- Front half of a 45 mm toy astronaut's helmet and body. Datum: soles at height 0, seam plane at z = 0, z forward.
- Back half: meets it at the seam. It has a 2.4 mm hole at height 25.3, with a seat at z = −1.4, and a 1.8 mm pin at height 38.6 that reaches z = 2.5.
- Screw: tapping, 2.2 × 6.5 mm, put in from behind through that hole; its head seats at z = −2.6.
- Arms: 3 mm pegs with 4 mm heads, axis at height 29.4, entering at x = ±6.6; 1.3 mm from side face to head.
- Legs: the same pegs at height 15.7, entering at x = ±2.2; 1.1 mm to the head.
- Limbs turn by hand, stay where they are put, and must not come out at a 70 N pull.
- Visor and chest equipment must read without paint.
- One per set, 60,000 sets a year.

Without paint, relief has to do the drawing. A raised frame marks the visor, and the chest pack stands 1.2 mm proud with its screen and knobs. All of it faces forward, so the ABS shell draws straight out of a mould parted at the seam, with no side cores.

The wall is 1.2 mm, and 1 mm round the hips, which fits behind the pegs' heads with 0.1 mm to spare. Each limb lies in a half bore, and the back half closes it. The head is wider than the bore, so a pull loads the wall and not a snap. A thin rib in each seat stands 0.2 mm into the peg's path; closing the torso crushes it, and that gives the friction.

A 4.6 mm boss reaches 1.4 mm past the seam to the back's seat, with a 1.75 mm pilot for a tapping screw. A 2 mm socket in the helmet takes the pin, so one screw is enough.

The part in FreeCAD (millimetres):

```python
"""Torso front."""

import math

import FreeCAD as App
import Part
from FreeCAD import Vector

DRAFT = 0.7
SLIP = 0.2  # on the diameter, for the pin that locates the helmet
SCREW_L = 6.5
PILOT_D = 1.75
BOSS_D = 4.6
TORSO_W, TORSO_D, WAIST_Z, NECK_Z, SUIT_WALL = 13.2, 9, 18.8, 32.8, 1.2
HELMET_Z, HELMET_R, EAR_POD_X, BELT_Z, BELT_H = 38.6, 6.1, 7.3, 20.6, 2.2
CROTCH_W = 4.4
CROTCH_R = 3.1
HIP_Z = 15.7
SHOULDER_Z = 29.4
LEG_X = 5
LIMB_PEG_D = 3
LIMB_GRIP = 0.2
HELMET_PIN_D = 1.8
CHEST_Z, CHEST_PROUD, SUIT_SEAT = 25.3, 1.2, 2.6
WELT_X, WELT_R, WELT_W, WELT_H = 4.9, 8, 0.6, 0.25
X, Y, Z = Vector(1, 0, 0), Vector(0, 1, 0), Vector(0, 0, 1)


def mirrored(points):
    """A half outline and its image across the Y axis, as one loop."""
    return [*points, *[(-x, y) for x, y in reversed(points) if x]]


def outline(points):
    return Part.Face(Part.makePolygon([*points, points[0]]))


def spun(points, axis=Y):
    """A solid of revolution from (radius, height) points, about Y or Z."""
    return outline([X * r + axis * h for r, h in points]).revolve(Vector(), axis, 360)


def prism(points, x, width):
    """A (y, z) outline drawn out equally to both sides of its plane at x."""
    return outline([Vector(x - width / 2, y, z) for y, z in points]).extrude(X * width)


def rounded(width, length, corner, centre):
    """A rectangular wire with round corners."""
    x, y = width / 2 - corner, length / 2 - corner
    arcs = [
        Part.makeCircle(corner, centre + Vector(dx, dy, 0), Z, turn, turn + 90)
        for dx, dy, turn in ((x, y, 0), (-x, y, 90), (-x, -y, 180), (x, -y, 270))
    ]
    edges = []
    for arc, following in zip(arcs, arcs[1:] + arcs[:1]):
        edges += [arc, Part.makeLine(arc.valueAt(arc.LastParameter), following.valueAt(following.FirstParameter))]
    return Part.Wire(edges)


def pad(width, length, z0, z1, at=(0, 0), corner=0, lean=DRAFT):
    """A rectangular block that tapers from z0 toward z1."""
    inset = abs(z1 - z0) * math.tan(math.radians(lean))
    if corner:
        root = rounded(width, length, corner, Vector(*at, z0))
        end = rounded(width - 2 * inset, length - 2 * inset, corner - inset, Vector(*at, z1))
        return Part.makeLoft([root, end], True, True)
    x, y = width / 2, length / 2
    wedge = Part.makeWedge(-x, 0, -y, inset - y, inset - x, x, z1 - z0, y, y - inset, x - inset)
    return wedge.rotated(Vector(), X, 90).translated(Vector(*at, z0))


def pin(d, z0, z1, at=(0, 0), lean=DRAFT, lead=0):
    """A round boss that tapers from z0 toward z1, with a lead-in at its end."""
    r0, r1, way = d / 2, d / 2 - abs(z1 - z0) * math.tan(math.radians(lean)), 1 if z1 > z0 else -1
    end = [(r1, z1 - way * lead), (r1 - lead, z1)] if lead else [(r1, z1)]
    return spun([(0, z0), (r0, z0), *end, (0, z1)], Z).translated(Vector(*at, 0))


def socket(d, z0, z1, at=(0, 0), lead=0.3, lean=0):
    """A seat for a pin, from its chamfered mouth at z0 to z1."""
    way, end = 1 if z1 > z0 else -1, d / 2 - abs(z1 - z0) * math.tan(math.radians(lean))
    points = [(0, z0), (d / 2 + lead, z0), (d / 2, z0 + way * lead), (end, z1), (0, z1)]
    return spun(points, Z).translated(Vector(*at, 0))


def ball(r):
    """A sphere about the helmet's centre."""
    return Part.makeSphere(r, Vector(0, HELMET_Z, 0), Y)


def barrel(width, height, depth, middle, corner):
    """Half of a drafted band round the torso, with round flanks."""
    band = pad(width, height, 0, depth, (0, middle), lean=1)
    flanks = [e for e in band.Edges if e.CenterOfMass.z > depth - 0.01 and abs(e.CenterOfMass.x) > 0.01]
    return band.makeFillet(corner, flanks)


def suit(wall=0):
    """Front half of helmet, chest and crotch as one body; with a wall, the room inside."""
    thin = min(wall, 1)
    body = barrel(TORSO_W - 2 * wall, NECK_Z - WAIST_Z - 2 * wall, TORSO_D / 2 - wall, (WAIST_Z + NECK_Z) / 2, 2.6 - wall)
    top = max(body.Faces, key=lambda f: f.CenterOfMass.y)
    body = body.makeFillet(1.6 - wall, [e for e in top.Edges if e.CenterOfMass.z > 0.1])

    r = CROTCH_R - thin
    front_end, back_end = Vector(-CROTCH_W, HIP_Z, r), Vector(-CROTCH_W, HIP_Z, -r)
    arc = Part.Arc(front_end, Vector(-CROTCH_W, HIP_Z - r, 0), back_end).toShape()
    sides = Part.makePolygon([back_end, Vector(-CROTCH_W, WAIST_Z + 2, -r), Vector(-CROTCH_W, WAIST_Z + 2, r), front_end])
    crotch = Part.Face(Part.Wire([arc, *sides.Edges])).extrude(X * (2 * CROTCH_W))
    crotch = crotch.common(pad(CROTCH_W - 2 * thin, 20, 0, TORSO_D, (0, HIP_Z)))

    neck = Part.makeCylinder(3.9 - wall, 4, Vector(0, NECK_Z - 2, 0), Y)
    body = body.fuse(crotch).fuse(ball(HELMET_R - wall)).fuse(neck)
    return body.common(Part.makeBox(40, 120, 20, Vector(-20, -60, 0)))


def limb_seat(z, width):
    """Half bore for a limb's peg, relieved at its crown."""
    r = LIMB_PEG_D / 2 + 0.02
    bore = Part.makeCylinder(r, width, Vector(-width / 2, z, 0), X)
    return bore.fuse(Part.makeBox(width, 1.3, r + 0.15, Vector(-width / 2, z - 0.65, 0)))


def torso_shell():
    """The shell in front of the seam, with belt, ear pods, crest and the seats for the limbs."""
    half = suit().fuse(barrel(TORSO_W + 0.6, BELT_H, TORSO_D / 2 + 0.3, BELT_Z, 2.9))
    pod = spun([(0, 4), (2.9, 4), (2.9, EAR_POD_X - 1.2), (2.3, EAR_POD_X - 0.9), (1.9, EAR_POD_X - 0.2), (0, EAR_POD_X)])
    for turn in (90, -90):
        half = half.fuse(pod.rotated(Vector(), Z, turn).translated(Vector(0, HELMET_Z, 0)))
    crest = ball(HELMET_R + 0.3).common(pad(3.8, 6, 0, 8, (0, HELMET_Z + 6.8), lean=2))
    half = half.fuse(crest)
    hips = Part.makeBox(2 * LEG_X - 1, 2.8, CROTCH_R - 0.2, Vector(0.5 - LEG_X, WAIST_Z - 2.4, 0))
    for s in (-1, 1):
        hips = hips.cut(Part.makeCylinder(2.65, 10, Vector(s * (CROTCH_W / 2 + 2.5), WAIST_Z - 2.4, -2)))
    half = half.fuse(hips)
    half = half.cut(suit(SUIT_WALL))
    for z in (SHOULDER_Z, HIP_Z):
        half = half.cut(limb_seat(z, 2 * TORSO_W))
    return half.common(Part.makeBox(40, 120, 20, Vector(-20, -60, 0)))


def visor(grow, radius):
    """The visor's outline, drawn forward to a sphere about the helmet's centre."""
    a, b, top, r = 4.7 + grow, 4.4 + grow, 2.6 + grow, 1.6 + grow
    # Direction of the normal where a corner's round touches the ellipse
    low, high = 0, math.pi / 2
    for _ in range(60):
        angle = (low + high) / 2
        c, s = math.cos(angle), math.sin(angle)
        reach = math.hypot(a * c, b * s)
        if b * b * s / reach - r * s < top - r:
            low = angle
        else:
            high = angle
    x, y = a * a * c / reach - r * c, HELMET_Z + top - r
    u, turn = math.atan2(b * s, a * c), math.degrees(angle)

    ellipse = Part.Ellipse(Vector(0, HELMET_Z, 1), a, b)
    shape = Part.Wire([
        ellipse.toShape(0, u),
        Part.makeCircle(r, Vector(x, y, 1), Z, turn, 90),
        Part.makeLine(Vector(x, y + r, 1), Vector(-x, y + r, 1)),
        Part.makeCircle(r, Vector(-x, y, 1), Z, 90, 180 - turn),
        ellipse.toShape(math.pi - u, 2 * math.pi),
    ])
    patch = Part.Face(shape).extrude(Z * 8)
    return patch.common(ball(radius)) if radius else patch


face = TORSO_D / 2
front = torso_shell()
frame = visor(0.9, HELMET_R + 0.45).cut(visor(0, 0)).cut(ball(HELMET_R - 0.5))
front = front.fuse(frame)

# Chest pack with its screen and knobs, the pad above it, straps and buckles
front = front.fuse(pad(8, 5.2, face - 0.5, face + CHEST_PROUD, (0, CHEST_Z), 0.9, 5))
front = front.cut(pad(4.8, 3, face + CHEST_PROUD, face + CHEST_PROUD - 0.25, (0.8, CHEST_Z - 0.1), 0.4))
for dz in (-1, 0.8):
    front = front.fuse(pin(1.2, face + CHEST_PROUD, face + CHEST_PROUD + 0.3, (-2.7, CHEST_Z + dz)))
front = front.fuse(pad(5.6, 3, face - 0.6, face + 0.6, (0, CHEST_Z + 4.3), 1.2, 5))
for x in (-3.5, 3.5):
    front = front.fuse(pad(1.1, 4.4, face - 0.9, face + 0.35, (x, CHEST_Z + 4.5), 0.3))
    front = front.fuse(pad(1.6, BELT_H + 0.5, face - 0.5, face + 0.6, (x * 0.9, BELT_Z), 0.3))

# Welts that curve round the armholes
centre = Vector(WELT_X + WELT_R, SHOULDER_Z, 2)
ring = Part.makeCylinder(WELT_R + WELT_W / 2, face, centre).cut(Part.makeCylinder(WELT_R - WELT_W / 2, face, centre))
band = barrel(TORSO_W + 2 * WELT_H, 20, face + WELT_H, SHOULDER_Z, 2.6 + WELT_H)
band = band.common(Part.makeBox(TORSO_W - 0.6, 10, TORSO_D, Vector(0.3 - TORSO_W / 2, SHOULDER_Z + 1.7 - 10, 0)))
room = suit(SUIT_WALL / 2)
for turn in (0, 180):
    welt = ring.rotated(Vector(0, SHOULDER_Z, 0), Z, turn).common(band).cut(room)
    front = front.fuse(welt)

# A crush rib in each limb's seat, which the screw draws onto the peg
for z, width, wall in ((SHOULDER_Z, TORSO_W, SUIT_WALL), (HIP_Z, CROTCH_W, 1)):
    rib = [(z + y, h) for y, h in mirrored([(0.08, LIMB_PEG_D / 2 - LIMB_GRIP), (0.3, LIMB_PEG_D / 2 + 0.25)])]
    for s in (-1, 1):
        front = front.fuse(prism(rib, s * (width - wall) / 2, wall - 0.2))

# Screw boss and helmet socket
front = front.fuse(pin(BOSS_D, face - 1, SUIT_WALL - SUIT_SEAT, (0, CHEST_Z), lead=0.2))
front = front.cut(socket(PILOT_D, SUIT_WALL - SUIT_SEAT, SCREW_L - SUIT_SEAT + 0.55, (0, CHEST_Z), lean=DRAFT))
front = front.fuse(pin(HELMET_PIN_D + 2.3, HELMET_R - 1, 0, (0, HELMET_Z)))
front = front.cut(socket(HELMET_PIN_D + SLIP, 0, HELMET_R - 1.6, (0, HELMET_Z), lean=DRAFT))

result = front.removeSplitter()
Part.show(result)
```
